- The user fills a chiller's coolant tank through this part and lifts a 40 mm wide strainer out of it for cleaning.
- Datum: outer face of the tank's top, on the axis of the opening.
- Tank: polyethylene, 3.5 mm wall, with a 63 mm hole. The joint must be tight and permanent.
- Insulation on the tank: 6 mm thick, with a 78 mm hole round this part. Nothing may stick out into the foam.
- Cap: bought, 63 x 4 mm internal thread, skirt 16 mm deep, top 2.5 mm thick. It closes on the upper rim.
- Cabinet cover: its top is 27.2 mm above the datum, and the cap may not stand above it.
- Water and glycol, -10 to 40 °C, no pressure; the cap is tightened by hand.
- Quantity: 2,000 a year.

Cap and cover between them set the height. The 16 mm skirt must stay above 6 mm of foam, so the rim has to be more than 22 mm up; the cover allows 24.7 mm. At 23 mm the skirt clears the foam by 1 mm.

It is injection moulded, which forms the cap's thread cleanly. HDPE matches the tank, so the part can be spin-welded to it.

- **Weld.** A 78 mm flange, 3 mm thick, gives a ring 7.5 mm wide on the tank. A pilot, 2.5 mm long, centres it in the hole. At 63 mm it would be as wide as the hole and have no play to spin in, so it is 62.4 mm wide, 0.3 mm clear all round.
- **Thread.** It is 19 mm long and formed by slides, so the tool needs no unscrewing gear.
- **Bore.** It widens from 54.2 mm at the rim to 55 mm at the bottom, which lets the core draw out. The 40 mm strainer passes easily.
- **Gate.** It sits on a flat cut 1 mm into the flange's edge, so a stub of 0.5 mm stays clear of the foam.

The part in build123d (millimetres):

```python
"""Filler neck."""

from build123d import *

NECK_D = 63
NECK_H = 23
NECK_FLANGE = 78
PILOT_D = 62.4  # spins in the tank's 63 hole while it is welded
PILOT_L = 2.5
GATE_FLAT = 1  # cut from the flange's edge: a gate's vestige of 0.5 stays clear of the foam round it
CUT = Mode.SUBTRACT


def pad(width, length, z0, z1, r=0, centre=(0, 0), mode=Mode.ADD, plane=Plane.XY):
    with BuildSketch(plane.offset(z0)) as outline:
        with Locations(centre):
            RectangleRounded(width, length, r) if r else Rectangle(width, length)
    extrude(outline.sketch, z1 - z0, mode=mode)


def turned(*outline, mode=Mode.ADD):
    """A solid of revolution about z; the outline is closed along the axis."""
    with BuildSketch(Plane.XZ) as half:
        Polygon((0, outline[0][1]), *outline, (0, outline[-1][1]), align=None)
    revolve(half.sketch, Axis.Z, mode=mode)


r, flange, pilot = NECK_D / 2, NECK_FLANGE / 2, PILOT_D / 2
with BuildPart() as neck:
    turned((r, NECK_H), (r, 4), (r + 1, 3), (flange - 0.1, 3), (flange, 0), (pilot, 0), (pilot, -PILOT_L))
    turned((r - 4.4, NECK_H), (r - 4, -PILOT_L), mode=CUT)
    pad(2 * GATE_FLAT, NECK_FLANGE, 0, 3, centre=(flange, 0), mode=CUT)

result = neck.part
```
